Final gear of a micro servo; the user's arm fits on its upper end. Heights are from its underside.

- Driven by 7 teeth, module 0.25, 20 degrees, shifted out by 0.2; axis 3.02 mm away including 0.02 of play, opposite the flat's side at mid-travel; height 0 to 2.35.
- Shaft from below: 0.7 mm, ends at 1.9, with one flat 0.25 from its axis. It stands on a collar in the case, which takes any push on the gear, and runs in a journal there. It turns the position sensor, so the gear may fit one way only.
- Cover: underside at 2.5, 2.98 bore up to 3.9. Round the bore a track of 2.15 radius, 2.5 to 3.25 high, spans 115 degrees each way from the flat's side. Travel must end at 100.
- Arm: socket with 28 V-teeth, 2.88 over 2.63 mm, a push fit, seated at height 5.7; 1.58 hole above it; held by a 1.0 x 2.5 screw.
- Up to 19 mN m at a stall, and 3.5 N sideways at the arm.
- 300,000 a year.

The torque should go from the teeth to the arm without passing through the thin shaft. So wheel, bearing neck and spline are one acetal moulding, and the only torque in the shaft is what turns the sensor. The shaft also holds the gear up and steadies it from below.

The wheel has 17 teeth and the full 2.35 mm of face. Above it a 3.6 mm ring, 0.05 high, takes any upward pull on a small smooth face. The neck is 2.95, with 0.03 of play in the cover.

A lug 30 degrees wide stands beside the neck. It starts at the underside and fills two tooth gaps up to a radius of 2.05, which does no harm, as it always stays over 60 degrees from the driver's side. Beside the teeth, up to height 2.35, it is 32 degrees wide and runs into the next tooth on each side; at 30 a slit 0.03 wide would be left there, too thin for the mould's steel. The track allows 115 degrees, and half the lug takes 15, so travel ends at 100. The shaft's flat lies under the lug, which sets the centre without any adjustment. The socket is 0.688, a light press. Up to height 0.6 it is opened to 0.72, with its flat 0.26 from the axis, so that the angle is found before the press: a wrongly turned shaft stops in the lead-in, 0.29 up, and a right one slips in 0.3 further before it grips. If the press began at the lead-in, both would stop at the same depth. The press keeps 1.2 mm of length.

The spline ends in a chamfer and a 1.5 mm stub. The spline centres the arm, whose socket is 0.02 tighter; the stub has 0.04 of room all round in the arm's hole, and gives the screw 0.5 more thread. A 0.8 pilot hole takes the screw; 1.5 mm of solid plastic separates it from the socket. The gates are sunk in the hidden underside.

The part in build123d (millimetres):

```python
"""Output gear."""

import math
from build123d import *

def step(point, distance, angle):
    """The point that lies at a distance and an angle from another."""
    return (point[0] + distance * math.cos(math.radians(angle)), point[1] + distance * math.sin(math.radians(angle)))


TOP_Z = 20.1
WALL = 0.55
LIGHT_GRIP = 0.012
END_PLAY, EDGE_BREAK = 0.05, 0.08
LEAD_IN = 0.2
LEAD_IN_H = 0.3
ARM_SCREW_D, ARM_SCREW_L, ARM_SCREW_PITCH, ARM_SCREW_PILOT = 1.0, 2.5, 0.3, 0.8
MESHES = [  # module, teeth of pinion and wheel, their addenda in modules, width
    (0.15, 9, 20, 1.1, 1.05, 0.7),
    (0.15, 9, 31, 1.1, 1.05, 0.7),
    (0.15, 9, 31, 1.1, 1.05, 0.75),
    (0.25, 7, 17, 1.0, 1.0, 1.05),
    (0.25, 7, 17, 1.0, 1.0, 2.35),
]
MODULES, PINIONS, WHEELS, PINION_ADDENDA, WHEEL_ADDENDA, FACES = zip(*MESHES)
PRESSURE_ANGLE = 20
SHIFT = 0.2
WHEEL_ROOT_ROOM = 0.05
WELL_Z = 13.4
WHEEL_GAP = 0.1
TIERS = [WELL_Z + WHEEL_GAP * k + sum(FACES[1:k]) for k in range(1, 5)]
WHEEL_Z = [TIERS[1], *TIERS]  # heights of the train's wheels in the servo, like the other heights named Z; the last is this gear's underside
DIMPLE_D, DIMPLE_H, DIMPLES, DIMPLE_RING = 0.6, 0.2, 3, 0.6  # sunk gates in each wheel's web, on a ring of 0.6 x its pitch circle
SPLINE_D, SPLINE_ROOT_D, SPLINE_TEETH, SPLINE_TOP_Z = 2.9, 2.65, 28, 22.0
STUB_D, STUB_H = 1.5, 0.5
NECK_D, THRUST_D = 2.95, 3.6
LUG_R = 2.05
LUG_ANGLE, LUG_ROOT_ANGLE = 30, 32  # in the cover's track, and beside the teeth
SHAFT_D = 0.7
SHAFT_TOP_Z = 18.2
SHAFT_FLAT = 0.25
SHAFT_TIP = 0.1
SLIP_PLAY, SLIP_H = 0.02, 0.6  # the socket's mouth, where the shaft finds its angle
COLLAR_H = 0.1
CEILING_Z = TOP_Z - WALL
ON_FLOOR = (Align.CENTER, Align.CENTER, Align.MIN)
FROM_LEFT = (Align.MIN, Align.CENTER)


def funnel(radius, wide=LEAD_IN):
    """The lead-in of a bore, standing on its mouth."""
    return Solid.make_cone(radius + wide, radius, LEAD_IN_H)


def sector(radius, first, last):
    """A slice of a disc about the origin, between two angles."""
    with BuildSketch() as piece:
        with BuildLine():
            arc = CenterArc((0, 0), radius, first, last - first)
            Polyline(arc @ 1, (0, 0), arc @ 0)
        make_face()
    return piece.sketch


def gear_outline(module, teeth, shift, addendum, dedendum):
    """Involute teeth about the origin, the first on +X. Each gap ends in one full round, which runs into both flanks."""
    alpha = math.radians(PRESSURE_ANGLE)
    pitch_r = module * teeth / 2
    base_r, tip_r, root_r = pitch_r * math.cos(alpha), pitch_r + module * (addendum + shift), pitch_r - module * (dedendum - shift)

    def half_tooth(r):
        pressure = math.acos(min(base_r / r, 1))
        return math.degrees((math.pi / 2 + 2 * shift * math.tan(alpha)) / teeth + math.tan(alpha) - alpha - math.tan(pressure) + pressure)

    half_gap = math.radians(180 / teeth - half_tooth(base_r))
    round_r = root_r * math.cos(half_gap) / (1 - math.sin(half_gap))
    radial = base_r - round_r > module / 20  # a straight piece lies between the round and the involute
    start_r = base_r if radial else round_r
    with BuildSketch() as outline:
        with BuildLine():
            for k in range(teeth):
                middle = 360 * k / teeth
                flank = lambda r, side, turn=middle: step((0, 0), r, turn + side * half_tooth(r))
                for side in (-1, 1):
                    ThreePointArc(*(flank(r, side) for r in (start_r, (2 * start_r + tip_r) / 3, tip_r)))
                    if radial:
                        Line(flank(round_r, side), flank(base_r, side))
                RadiusArc(flank(tip_r, -1), flank(tip_r, 1), -tip_r)
                ThreePointArc(flank(round_r, 1), step((0, 0), root_r, middle + 180 / teeth), flank(round_r, -1, middle + 360 / teeth))
        make_face()
    return outline.sketch


def wheel_outline(mesh):
    return gear_outline(MODULES[mesh], WHEELS[mesh], -SHIFT, WHEEL_ADDENDA[mesh], PINION_ADDENDA[mesh] + WHEEL_ROOT_ROOM)


def gate_places(mesh):
    """Where a wheel is gated, in its flat face."""
    return [step((0, 0), DIMPLE_RING * MODULES[mesh] * WHEELS[mesh] / 2, 360 * k / DIMPLES) for k in range(DIMPLES)]


def gate_dimple():
    """Keeps the scar of a gate below the face."""
    return Solid.make_cone(DIMPLE_D / 2, DIMPLE_D / 2 - DIMPLE_H / 4, DIMPLE_H)


def spline_outline(play=0.0):
    """The output's serration: flat crests, V grooves."""
    pitch = 360 / SPLINE_TEETH
    corners = [(SPLINE_D, -0.15), (SPLINE_D, 0.15), (SPLINE_ROOT_D, 0.5)]
    with BuildSketch() as outline:
        Polygon(*[step((0, 0), (d + play) / 2, (k + part) * pitch) for k in range(SPLINE_TEETH) for d, part in corners], align=None)
    return outline.sketch


def key_outline(d, flat):
    """A round with one flat, toward +X, which fits one way only."""
    with BuildSketch() as outline:
        Circle(d / 2)
        with Locations((flat, 0)):
            Rectangle(d, d, align=FROM_LEFT, mode=Mode.SUBTRACT)
    return outline.sketch


z = WHEEL_Z[4]
with BuildPart() as gear:
    # spline and stub, chamfered for the arm
    extrude(spline_outline(), amount=SPLINE_TOP_Z - z)
    with BuildSketch(Plane.XZ):
        with Locations((SPLINE_D / 2, SPLINE_TOP_Z - z)):
            Polygon((-LEAD_IN, 0), (LEAD_IN, -2 * LEAD_IN), (LEAD_IN, 0), align=None)
    revolve(axis=Axis.Z, mode=Mode.SUBTRACT)
    with Locations((0, 0, SPLINE_TOP_Z - z)):
        Cone(STUB_D / 2, STUB_D / 2 - EDGE_BREAK, STUB_H, align=ON_FLOOR)
    # wheel, thrust ring, stop lug and the neck that runs in the cover
    extrude(wheel_outline(4), amount=FACES[4])
    with Locations((0, 0, FACES[4])):
        Cylinder(THRUST_D / 2, END_PLAY, align=ON_FLOOR)
    extrude(sector(LUG_R, -LUG_ANGLE / 2, LUG_ANGLE / 2), amount=CEILING_Z - 3 * END_PLAY - z)
    extrude(sector(LUG_R, -LUG_ROOT_ANGLE / 2, LUG_ROOT_ANGLE / 2), amount=FACES[4])  # runs into the next teeth, so that no slit is left
    Cylinder(NECK_D / 2, TOP_Z + COLLAR_H - END_PLAY - z, align=ON_FLOOR)
    with Locations((0, 0, TOP_Z + COLLAR_H - END_PLAY - z)):
        Cone(NECK_D / 2, NECK_D / 2 - END_PLAY, END_PLAY, align=ON_FLOOR)
    # pilot hole for the arm's screw
    with Locations((0, 0, SPLINE_TOP_Z + STUB_H - z)):
        CounterSinkHole(ARM_SCREW_PILOT / 2, ARM_SCREW_D / 2, ARM_SCREW_L + ARM_SCREW_PITCH)
    # socket for the shaft: its flat lies under the lug, and is found in a slip fit before the press
    extrude(key_outline(SHAFT_D - LIGHT_GRIP, SHAFT_FLAT - LIGHT_GRIP / 2), amount=SHAFT_TOP_Z - z, mode=Mode.SUBTRACT)
    extrude(key_outline(SHAFT_D + SLIP_PLAY, SHAFT_FLAT + SLIP_PLAY / 2), amount=SLIP_H, mode=Mode.SUBTRACT)
    add(funnel(SHAFT_FLAT - LIGHT_GRIP, LEAD_IN + SHAFT_TIP), mode=Mode.SUBTRACT)
    with Locations(*gate_places(4)):
        add(gate_dimple(), mode=Mode.SUBTRACT)

result = gear.part
```
